A floating brake caliper squeezes a disc between two linings. This piece backs the fixed lining and closes the caliper's frame. The datum is the lining's centre, with x pointing away from the disc's axis.

- The lining is 20 mm across and is pressed with 680 N.
- Two steel side plates, each 5 mm thick, meet the piece from x = 15 to 51. Their inner faces are at y = -28 and 28.
- It slides on two posts with 11.8 mm tips at (40, -18) and (40, 18). A spring pushes on it round each post with 30 N, against an 18 mm washer on the far side.
- A round housing, 94 mm across, stands behind the lining. Its surface is 12 mm from the lining's centre.

Needed: 60 a year, for an oily workshop.

The lining's centre overhangs the side plates by 15 mm and lies midway between them, so the piece bends both as a short cantilever and as a bridge. As a cantilever it takes 680 N x 15 mm = 10 N·m, and over the full 74 mm width an 8 mm plate sees about 13 MPa. As a bridge between the side plates, whose middles are 61 mm apart, it takes 680 N x 61 mm / 4 = 10 N·m. If only the 25 mm of plate ahead of the sides carried that, it would see about 39 MPa. Both are far below the 355 MPa at which S355 yields. The low stress is intended: a jaw that bends would wear its lining to a wedge.

S355 plate, laser-cut, welds to the sides. The width leaves 4 mm outside each side plate for the weld. Towards the housing the outline tapers to the lining and ends 10 mm from its centre, which keeps 2 mm clear of the housing.

The two guide holes are 12 mm, for 0.2 mm of play on the posts. They are drilled after the caliper is welded, together with the frame's other end, because holes out of line would jam the float.

The part in CadQuery (millimetres):

```python
"""Swivel caliper anvil."""

import math
import cadquery as cq

JAW_T = 5
ANVIL_T = 8
GUIDE_TIP = 12
GUIDE_COLLAR = 22


class Brake:
    """An ISO 21287 cylinder with 5 mm of stroke, its pad, and where its caliper's guide posts stand."""

    def __init__(self, e, pad, pad_in, guide_x, guide_y):
        self.e = e
        self.pad = pad
        self.pad_in = pad_in
        self.guide_x = guide_x
        self.guide_y = guide_y


SWIVEL_BRAKE = Brake(e=54.5, pad=20, pad_in=11, guide_x=40, guide_y=18)


def guides(brake):
    return [(brake.guide_x, s * brake.guide_y) for s in (1, -1)]


def jaw_back(brake):
    return brake.guide_x + GUIDE_COLLAR / 2 + 2


def jaw_y(brake):
    """The inner faces of a caliper's sides."""
    return math.ceil(brake.e / 2 + 0.5)


def jaw_anvil(brake):
    r, back, half = brake.pad / 2, jaw_back(brake), jaw_y(brake) + JAW_T + 4
    return (
        cq.Workplane("XY")
        .polyline([(-r, -r - 4), (brake.pad_in, -half), (back, -half), (back, half), (brake.pad_in, half), (-r, r + 4)])
        .close()
        .extrude(ANVIL_T)
        .edges("|Z and (not <X)").fillet(5)
        .edges("|Z and <X").fillet(3)
        .faces(">Z").workplane(origin=(0, 0, ANVIL_T))
        .pushPoints(guides(brake))
        .hole(GUIDE_TIP)
    )


def make_swivel_caliper_anvil():
    return jaw_anvil(SWIVEL_BRAKE)


result = make_swivel_caliper_anvil()
```
